This piece closes the underside of a switchgear cabinet in a dusty welding shop. 40 cabinets a year are built.

- The cabinet's wall is one folded sheet, 2 mm thick: a front and two sides, 500 mm wide and 206 mm deep outside, with front corners of 4 mm outside radius. Its lower edge ends where this piece begins.
- A flat frame closes the back. It stands against the wall's rear edge and reaches down to the tubes.
- The cabinet stands on two steel tubes, 80 mm wide, that run across it with their centres 35 and 182 mm behind the front face.
- Each tube has an M8 thread in its top, 20 mm to one side of the cabinet's middle. Bolts there hold the earth and bonding lugs inside the cabinet and must make good contact.
- The switchgear hangs on the front wall, not here.
- No dust may enter at the seams.

The tubes carry the cabinet and leave only 67 mm between them, so stiffness asks for little. A plain sheet of DC01, 2 mm thick like the wall, will do, and equal thicknesses weld evenly along a continuous seam.

The sheet lies under the wall's edge and has the same outline, 500 x 206 mm. Its front corners have the wall's 4 mm radius, so the seam runs round them without a step. The rear corners stay square against the frame.

Two 9 mm holes, 35 and 182 mm behind the front and 20 mm off the middle, pass the M8 bolts. These clamp lug, floor and tube together, so the paint is masked on both faces round the holes.

Laser cutting gives outline and holes in one step. No fold is needed.

CAD program (CadQuery, mm):

```python
"""Cabinet floor."""

import cadquery as cq

CLEAR = {4: 4.5, 5: 5.5, 6: 6.6, 8: 9, 10: 11, 12: 13.5}
CROSS_TUBE_X = (125, -22)
SHEET, FOLD_R = 2, 2
CABINET_FRONT, CABINET_D, CABINET_W = 160, 210, 500
FRAME_EARTH_Y = 20  # an M8 thread in each cross tube
FRAME_T = 4
FOLD = SHEET + FOLD_R
SHELL_D = CABINET_D - FRAME_T

result = (
    cq.Workplane("XY", origin=(-SHELL_D, 0, 0))
    .box(SHELL_D, CABINET_W, SHEET, centered=(False, True, False))
    .edges("|Z and >X")
    .fillet(FOLD)
    .faces(">Z")
    .workplane(origin=(0, 0, 0))
    .pushPoints([(x - CABINET_FRONT, FRAME_EARTH_Y) for x in CROSS_TUBE_X])
    .hole(CLEAR[8])
)
```
